- The hollow shaft of a stepping motor; a 9.5 mm lead screw runs through it without turning.
- Datum: the front bearing's front face, on the axis; heights run rearwards.
- Two bearings, bore 15 mm, inner rings 17.9 across, shields from 18.3: at 0 to 5 and 26.5 to 31.5.
- Two toothed iron cups with an axially magnetised ring between them, bore 18, from 9.8 to 23.3. Each cup has a 2.94 mm key that reaches in to radius 8.15. Flux must not pass from cup to cup through the shaft.
- A drive nut with a 1/2-28 UNEF shank, 15.5 long, enters from the front and clamps the front inner ring. It is tightened to 3 N m while the shaft is held from behind.
- A fixed sleeve of 12.1 bore surrounds the rear end and closes in at 35.9.
- Thrust 150 N either way, torque 0.38 N m, 600 rpm, 10,000 a year.

Steel would short the magnet, so I turn the shaft from brass C360, which also threads and broaches well. Both journals and the cups' seat are cut in one chucking, to run true to each other.

The front end starts 0.3 mm inside the bearing, so the nut clamps the ring and not the shaft. The thread leaves a wall of 1.16 mm under the front journal. There 3 N m gives about 9 MPa in torsion.

The front shoulder is 17.4 mm across, inside the 17.9 mm ring and clear of the shields. A 19.5 mm collar sets the first cup's place. The cups sit on 17.94 mm, which leaves room for bonding, and one 3 mm keyway lines up both. The end of that seat is the rear bearing's shoulder.

The rear bore is 10 mm. Two keyways in it, 2.5 mm wide, take a flat key that holds the shaft while the nut is turned. Behind the rear journal a nose of 11.4 mm ends at 33.7 mm, clear of the sleeve.

CAD program (FreeCAD, mm):

```python
"""Rotor shaft. Its front end is z = 0, 0.3 behind the front bearing's front face, and z runs rearwards.

The Z_ values count from the housing's front face, 2.6 ahead of that bearing face.
"""

import math
import FreeCAD as App
import Part
from FreeCAD import Vector

PILOT_H = 1.6
FRONT_BELL_L = 9
LEAD_IN = 0.3
SPIGOT_H = 1.3  # rim of the front housing that reaches into the stator's bore
FRONT_GAP = 0.5  # from that rim to the first cup
BOND_PLAY = 0.06  # of the cups' bore and key
CUP_BORE_D = 18  # the seat's end is the rear bearing's shoulder, 17 at least
KEY_W = 3
KEY_FLOOR = 8  # from the axis
BEARING_BORE = 15
BEARING_W = 5
BEARING_PRESS = 0.012  # held to h6, the journals come to k6
LIP_T = 2.6  # wall in front of the front bearing
BEARING_SPAN = 26.5
SHOULDER_D = 17.4
COLLAR_D = 19.5
COLLAR_L = 2
SHAFT_BORE_D = 10
NOSE_D = 11.4
NOSE_L = 2.2
HOLD_SLOT_W = 2.5  # two keyways in the bore: with the sleeve round the rear end taken out, a flat key holds the shaft while the drive nut is turned
HOLD_SLOT_R = 5.75
SHAFT_SHORT = 0.3  # the shaft ends inside the front bearing, so that the drive nut clamps its ring
NUT_THREAD_D = 12.7
NUT_TAP_L = 17  # thread in the shaft
NUT_TAP_DRILL = 11.8
NUT_DRILL_L = 19.5
JOURNAL_D = BEARING_BORE + BEARING_PRESS
SEAT_D = CUP_BORE_D - BOND_PLAY
Z_STACK = PILOT_H + FRONT_BELL_L
Z_ROTOR = Z_STACK + SPIGOT_H + FRONT_GAP
Z_REAR_BEARING = LIP_T + BEARING_SPAN
Z_RING = Z_REAR_BEARING + BEARING_W
Z_SHAFT = LIP_T + SHAFT_SHORT
SHAFT_L = Z_RING + NOSE_L - Z_SHAFT
FRONT_JOURNAL_L = BEARING_W - SHAFT_SHORT
COLLAR_TOP = Z_ROTOR - Z_SHAFT
SEAT_TOP = Z_REAR_BEARING - Z_SHAFT


def lean(height, angle):
    return height * math.tan(math.radians(angle))


def section(points):
    """Half section through the axis, from (radius, height)."""
    return Part.Face(Part.makePolygon([Vector(r, 0, z) for r, z in [*points, points[0]]]))


def shaft_outline():
    """Outside of the shaft from its front end, as (radius, height)."""
    journal, seat, shoulder, collar, nose = JOURNAL_D / 2, SEAT_D / 2, SHOULDER_D / 2, COLLAR_D / 2, NOSE_D / 2
    return [(journal - LEAD_IN, 0), (journal, LEAD_IN), (journal, FRONT_JOURNAL_L), (shoulder, FRONT_JOURNAL_L), (shoulder, COLLAR_TOP - COLLAR_L),
            (collar, COLLAR_TOP - COLLAR_L), (collar, COLLAR_TOP), (seat, COLLAR_TOP), (seat, SEAT_TOP - LEAD_IN), (seat - LEAD_IN, SEAT_TOP), (journal, SEAT_TOP),
            (journal, SEAT_TOP + BEARING_W - LEAD_IN), (journal - LEAD_IN, SEAT_TOP + BEARING_W), (nose, SEAT_TOP + BEARING_W), (nose, SHAFT_L)]


bore, drill, thread = SHAFT_BORE_D / 2, NUT_TAP_DRILL / 2, NUT_THREAD_D / 2
shaft = section([*shaft_outline(), (bore, SHAFT_L), (bore, NUT_DRILL_L + lean(drill - bore, 20)), (drill, NUT_DRILL_L), (drill, NUT_TAP_L), (thread, NUT_TAP_L),
                 (thread, LEAD_IN), (thread + LEAD_IN, 0)]).revolve(Vector(0, 0, 0), Vector(0, 0, 1), 360)

# keyway for both cups
left, right = Vector(KEY_FLOOR, -KEY_W / 2, COLLAR_TOP), Vector(KEY_FLOOR, KEY_W / 2, COLLAR_TOP)
round_end = Part.Arc(left, Vector(KEY_FLOOR, 0, COLLAR_TOP - KEY_W / 2), right).toShape()
sides = Part.makePolygon([right, Vector(KEY_FLOOR, KEY_W / 2, SHAFT_L), Vector(KEY_FLOOR, -KEY_W / 2, SHAFT_L), left])
keyway = Part.Face(Part.Wire([round_end, *sides.Edges])).extrude(Vector(KEY_W, 0, 0))
shaft = shaft.cut(keyway)

# keyways for the holding key
hold_slots = Part.makeBox(2 * HOLD_SLOT_R, HOLD_SLOT_W, SHAFT_L, Vector(-HOLD_SLOT_R, -HOLD_SLOT_W / 2, NUT_DRILL_L))
shaft = shaft.cut(hold_slots)

result = shaft
Part.show(result)
```
